Sixteen of these plates stand between the seventeen cells of an electrolyser stack, 16,000 a year in all; each passes 40 A from one cell to the next and keeps the water and oxygen on one face from the hydrogen on the other, at up to 3 bar and 75 °C. From the plate's centre, seen from the hydrogen side, a metal mesh 67.6 mm square, which itself distributes the fluids, bears on each face with about 2 MPa; a rubber seal 109 mm square with 12 mm corners surrounds it; eight locating tubes of 10 mm diameter pass at the corners and mid-sides of a 92 mm square; and 6 mm passages cross at (−23, −44), (23, 44) and (−23, 44). The stacking jig's bar runs in a slot 6 mm wide, centred 23 mm above the middle on the right side with its floor at 51.5 mm, the end plates allow 118 mm overall, and the shop's largest press gives 63 tonnes.

Since the meshes distribute the fluids, the plate needs no channels: it is a flat separator, and 16,000 a year pay for a compound die that blanks and pierces it in one stroke.

Titanium grade 2 withstands the oxygen side. There the mesh's window is platinised, 1 µm thick, because bare titanium would grow an insulating oxide. Masked to 68 mm square, that is about 0.1 g a plate.

At 1 mm thick, some 750 mm of cut edge at 350 MPa needs about 27 tonnes, well within the press. The outline is 111 mm square with 13 mm corners, so the seal lies fully on metal. The narrowest web, outside the corner holes, is 2.8 mm, safely over the 1.5 thicknesses that piercing wants.

Holes of 10.5 mm locate the plate on the tubes within 0.25 mm a side. The notch for the bar sits off the middle of its edge, so a plate that is turned or flipped will not go on.

CAD program (CadQuery, mm):

```python
"""Bipolar plate. Its hydrogen side is up; the face at Z = 0 is the oxygen side, which is platinised."""

import cadquery as cq

BOLT_PITCH = 46
SLEEVE_HOLE = 10.5
PORT_X, PORT_Y = BOLT_PITCH / 2, 44
CORNERS = [(i * BOLT_PITCH, j * BOLT_PITCH) for i, j in ((1, 1), (-1, 1), (-1, -1), (1, -1))]
SIDES = [(i * BOLT_PITCH, j * BOLT_PITCH) for i, j in ((0, 1), (-1, 0), (0, -1), (1, 0))]
BOLTS = CORNERS + SIDES
INLET, OUTLET, HYDROGEN = PORTS = [(i * PORT_X, j * PORT_Y) for i, j in ((-1, -1), (1, 1), (-1, 1))]
BIPOLAR, BIPOLAR_R, BIPOLAR_T = 111, 13, 1
MANIFOLD = 6
KEY_X, KEY_Y, KEY_W, KEY_R = 51.5, 23, 6, 1  # a notch keys each of the cells' layers to the bar of the stacking jig


def layer_sketch(side, radius, bolt_hole=SLEEVE_HOLE):
    """A rounded square with the bolt holes."""
    return (
        cq.Sketch()
        .rect(side, side)
        .vertices()
        .fillet(radius)
        .reset()
        .push(BOLTS)
        .circle(bolt_hole / 2, mode="s")
        .reset()
    )


side = BIPOLAR
radius = BIPOLAR_R
thickness = BIPOLAR_T

outline = (
    layer_sketch(side, radius)
    .push(PORTS)
    .circle(MANIFOLD / 2, mode="s")
    .reset()
    .push([(KEY_X + side / 2, KEY_Y)])
    .rect(side, KEY_W, mode="s")
    .reset()
)

layer = (
    cq.Workplane("XY")
    .placeSketch(outline)
    .extrude(thickness)
    .edges("|Z")
    .edges(cq.selectors.BoxSelector((KEY_X - 1, KEY_Y - KEY_W, -1), (side / 2 + 1, KEY_Y + KEY_W, thickness + 1)))
    .fillet(KEY_R)
)

result = layer
```
